- Carries a servo motor's rear bearing, encoder and connectors. Datum: housing joint, z rearward; cover joint at z = 23.5.
- Housing: Ø48 bore; M2.5 threads at (±19.8, ±19.8) for 25 mm screws; Ø2 dowel, 3 mm proud, at (−15.9, −23.3).
- Bearing 8 × 22 × 7, front at z = −12, 51 N radial. It slides against a 58 N washer, 1.5 mm high.
- Encoder Ø36 from z = 2.3; its Ø15 hub reaches forward to z = −2. Coupling ears at z = 1, radius 20.2, 135° and 315°, M2. The Ø31 coupling hangs 1.8 mm lower and moves 0.7.
- Plugs pass from the rear: 12.6 × 4.2 at radius 18.8, 10°; 4.6 × 2.6 at radius 20.2, 50°.
- Connectors on top, 26.5 above the axis: x = ±8.5, z = 12, Ø5.8 bushes, M1.6 screws at ±5.1.
- Earth screw M3: radius 19.6, −68°.
- Cover: Ø47.97 × 4 pilot; M2 screws at (23.3, 15.9) and quarter turns.
- IP65; 1,500 yearly.

One piece holds the bearing on the housing's axis and anchors the encoder's coupling behind it. It is cut from extruded 6063-T6; pilot and bearing seat are turned in one chucking, and the encoder room is milled from behind.

The bearing seat has 0.01 mm of play so that the ring can slide, and an O-ring groove to stop it creeping round. Its hub is 28 mm across, with 3 mm of wall, or 2.15 mm at the groove. A shoulder at z = −3.5 backs the washer.

The room is 45 mm across, which leaves 4.5 mm beside and below the encoder for leads. Its top is cut flat, so the roof is 6 mm thick and the M1.6 holes end inside it. A recess 33 mm wide and 2.5 mm deep lets the coupling hang free.

Both plugs go through one curved window, 7.7 mm wide. The M2.5 heads sink into counterbores 4 mm deep, clear of the cover. The corners are chamfered at both joints.

The model, in CadQuery:

```python
"""Rear shield."""

from math import cos, radians, sin
import cadquery as cq

SQUARE = 53
SHIELD_AT = 91
COVER_AT = 114.5
CORNER_D = 64.5
GROOVE_Y, GROOVE_W, GROOVE_DEPTH, GROOVE_R = 12, 5, 0.8, 0.4
LEAD_IN, SEAM = 0.3, 0.25
SCREW_XY = (23.3, 15.9)
SCREW_D = 2
SCREW_THREAD = 6
DOWEL_XY = (-15.9, -23.3)
DOWEL_DEPTH = 3.5
DOWEL_CLEAR = 2.1
PITCH = {1.6: 0.35, 2: 0.4, 2.5: 0.45, 3: 0.5}
PILOT_L, PILOT_PLAY = 4, 0.03
GLAND_W = 1.5
GLAND_DEPTH = 0.8
GLAND_FROM = 1.2
SEAL_LEAD_R, SEAL_LEAD_L = 0.3, 0.8
CREEP_GLAND_DEPTH = 0.85  # a greased O-ring in the bearing seat seals it, and keeps the outer ring from creeping round when the aluminium is warm
STATOR_D = 48
TIE_R = 28
TIE_CLEAR, TIE_SINK_D, TIE_SINK = 2.9, 5, 4
SHIELD_L = COVER_AT - SHIELD_AT
WALL_AT = SHIELD_AT - PILOT_L
HUB_D, HUB_AT, SHIELD_THROAT_D = 28, 79, 17
REAR_BEARING, REAR_BEARING_AT, REAR_SEAT_PLAY = (8, 22, 7), HUB_AT, 0.01
CREEP_RING_AT = REAR_BEARING_AT + REAR_BEARING[2] / 2
WAVE_GAP = 1.5
WAVE_SEAT_AT = REAR_BEARING_AT + REAR_BEARING[2] + WAVE_GAP
ROOM_D, ROOM_TOP, ROOM_CORNER_R, FLOOR_AT = 45, 20.5, 6, 92
COVER_SEAT_L = PILOT_L + 0.3
RECESS_D, RECESS_DEPTH = 33, 2.5  # the encoder's coupling hangs free in it
WINDOW_R, WINDOW_W, WINDOW_ANGLES = 18.35, 7.7, (-15, 54)  # the plugs reach the stator's sockets through it
PORT_D, PORT_DEPTH, PORT_SINK_D, PORT_SINK = 6, 9.2, 7.2, 0.8
EARTH_R = 19.6
EARTH_ANGLE = -68
EARTH_D = 3
COUPLING_R = 20.2
COUPLING_TURN = 135
CONNECTOR_X, CONNECTOR_AT = 8.5, 103
FOOT_SCREWS, FOOT_SCREW_D, FOOT_THREAD = 10.2, 1.6, 3.4


def polar(r, angle):
    return r * cos(radians(angle)), r * sin(radians(angle))


def quarter_turns(x, y):
    return [(x, y), (-y, x), (-x, -y), (y, -x)]


SCREW_POINTS = quarter_turns(*SCREW_XY)
TIE_POINTS = quarter_turns(*polar(TIE_R, 45))
COUPLING_POINTS = [polar(COUPLING_R, COUPLING_TURN), polar(-COUPLING_R, COUPLING_TURN)]
EARTH_POINT = polar(EARTH_R, EARTH_ANGLE)
FOOT_POINTS = quarter_turns(FOOT_SCREWS / 2, FOOT_SCREWS / 2)
PORT_POINTS = [(x, CONNECTOR_AT - SHIELD_AT) for x in (CONNECTOR_X, -CONNECTOR_X)]
PORT_SCREW_POINTS = [(x + dx, z + dz) for x, z in PORT_POINTS for dx, dz in FOOT_POINTS]


def turned(*points):
    """A turned shape, from the radius and height of each corner."""
    return cq.Workplane("XZ").polyline(points).close().revolve(360, (0, 0, 0), (0, 1, 0))


def pilot(d, root, way):
    """Corners of a centring pilot with its O-ring gland, from its root to its tip."""
    r, gland = (d - PILOT_PLAY) / 2, d / 2 - GLAND_DEPTH
    steps = [(r, 0), (r, GLAND_FROM), (gland, GLAND_FROM), (gland, GLAND_FROM + GLAND_W), (r, GLAND_FROM + GLAND_W),
             (r, PILOT_L - LEAD_IN), (r - LEAD_IN, PILOT_L)]
    return [(x, root + way * z) for x, z in steps]


def tap_drill(d, thread):
    """Diameter and depth of the drilled hole under a blind thread."""
    return d - PITCH[d], thread + 2 * PITCH[d]


def body():
    """The extruded section that housing and shield share."""
    block = (
        cq.Workplane("XY").rect(SQUARE, SQUARE).extrude(SHIELD_L)
        .intersect(cq.Workplane("XY").circle(CORNER_D / 2).extrude(SHIELD_L))
    )
    half, bottom = GROOVE_W / 2, GROOVE_W / 2 - GROOVE_DEPTH
    for side in (1, -1):
        outer, inner = side * SQUARE / 2, side * (SQUARE / 2 - GROOVE_DEPTH)
        for y in (GROOVE_Y, -GROOVE_Y):
            groove = [(outer, y - half), (outer, y + half), (inner, y + bottom), (inner, y - bottom)]
            block = block.cut(cq.Workplane("XY").polyline(groove).close().extrude(SHIELD_L))
    return block.edges("|Z").filter(lambda e: abs(e.Center().y) < GROOVE_Y + GROOVE_W).fillet(GROOVE_R)


hub, floor, seat = HUB_AT - SHIELD_AT, FLOOR_AT - SHIELD_AT, (REAR_BEARING[1] + REAR_SEAT_PLAY) / 2
corner, shoulder = CORNER_D / 2, WAVE_SEAT_AT - SHIELD_AT
rear_plane = cq.Workplane("XY", origin=(0, 0, SHIELD_L))
floor_plane = cq.Workplane("XY", origin=(0, 0, floor))
roof_plane = cq.Workplane(cq.Plane(origin=(0, SQUARE / 2, 0), xDir=(-1, 0, 0), normal=(0, 1, 0)))

shield = body()
# The corners are chamfered at both seams
for z in (0, SHIELD_L):
    shield = shield.cut(turned((corner - SEAM, z), (corner + SEAM, z - 2 * SEAM), (corner + SEAM, z + 2 * SEAM)))

# Pilot, bearing hub and bearing seat
shield = shield.union(turned(
    (0, 0), *pilot(STATOR_D, 0, -1), (HUB_D / 2, -PILOT_L), (HUB_D / 2, hub + LEAD_IN), (HUB_D / 2 - LEAD_IN, hub), (0, hub)))
shield = shield.cut(turned(
    (0, hub), (seat + LEAD_IN, hub), (seat, hub + LEAD_IN), (seat, shoulder), (SHIELD_THROAT_D / 2, shoulder),
    (SHIELD_THROAT_D / 2, floor), (0, floor)))
shield = shield.cut(
    cq.Workplane("XY", origin=(0, 0, CREEP_RING_AT - SHIELD_AT))
    .cylinder(GLAND_W, REAR_BEARING[1] / 2 + CREEP_GLAND_DEPTH)
)

# Encoder room, with a thick roof for the connectors' screws, and the cover's seat
room = (
    cq.Workplane("XY", origin=(0, 0, floor)).circle(ROOM_D / 2).extrude(SHIELD_L)
    .cut(cq.Workplane("XY", origin=(0, ROOM_TOP, floor)).box(ROOM_D, ROOM_D, SHIELD_L, centered=(True, False, False)))
    .edges("|Z and >Y").fillet(ROOM_CORNER_R)
)
shield = shield.cut(room)
shield = shield.cut(turned(
    (0, SHIELD_L - COVER_SEAT_L), (STATOR_D / 2, SHIELD_L - COVER_SEAT_L), (STATOR_D / 2, SHIELD_L - SEAL_LEAD_L),
    (STATOR_D / 2 + SEAL_LEAD_R, SHIELD_L), (0, SHIELD_L)))

# Holes from the rear
shield = shield.copyWorkplane(rear_plane).pushPoints(TIE_POINTS).cboreHole(TIE_CLEAR, TIE_SINK_D, TIE_SINK)
shield = shield.copyWorkplane(rear_plane).pushPoints(SCREW_POINTS).hole(SCREW_D, SCREW_THREAD)
shield = shield.copyWorkplane(rear_plane).pushPoints(SCREW_POINTS).hole(*tap_drill(SCREW_D, SCREW_THREAD))

# Recess for the coupling; the plugs' window, the coupling screws and the earth screw pass through the wall
shield = shield.copyWorkplane(floor_plane).circle(RECESS_D / 2).cutBlind(-RECESS_DEPTH)
start, end = WINDOW_ANGLES
middle = (start + end) / 2
inner, outer = WINDOW_R - WINDOW_W / 2, WINDOW_R + WINDOW_W / 2
shield = (
    shield.copyWorkplane(floor_plane)
    .moveTo(*polar(inner, start))
    .threePointArc(polar(inner, middle), polar(inner, end))
    .tangentArcPoint(polar(outer, end), relative=False)
    .threePointArc(polar(outer, middle), polar(outer, start))
    .tangentArcPoint(polar(inner, start), relative=False)
    .close()
    .cutBlind(WALL_AT - FLOOR_AT)
)
for points, d in ((COUPLING_POINTS, SCREW_D), ([EARTH_POINT], EARTH_D)):
    shield = shield.copyWorkplane(floor_plane).pushPoints(points).hole(d, FLOOR_AT - WALL_AT)
shield = (
    shield.copyWorkplane(cq.Workplane("XY"))
    .pushPoints([DOWEL_XY]).circle(DOWEL_CLEAR / 2).cutBlind(DOWEL_DEPTH)
)

# Connector ports and their screws
shield = shield.copyWorkplane(roof_plane).pushPoints(PORT_POINTS).cboreHole(PORT_D, PORT_SINK_D, PORT_SINK, PORT_DEPTH)
shield = shield.copyWorkplane(roof_plane).pushPoints(PORT_SCREW_POINTS).hole(FOOT_SCREW_D, FOOT_THREAD)
shield = shield.copyWorkplane(roof_plane).pushPoints(PORT_SCREW_POINTS).hole(*tap_drill(FOOT_SCREW_D, FOOT_THREAD))

result = shield
```
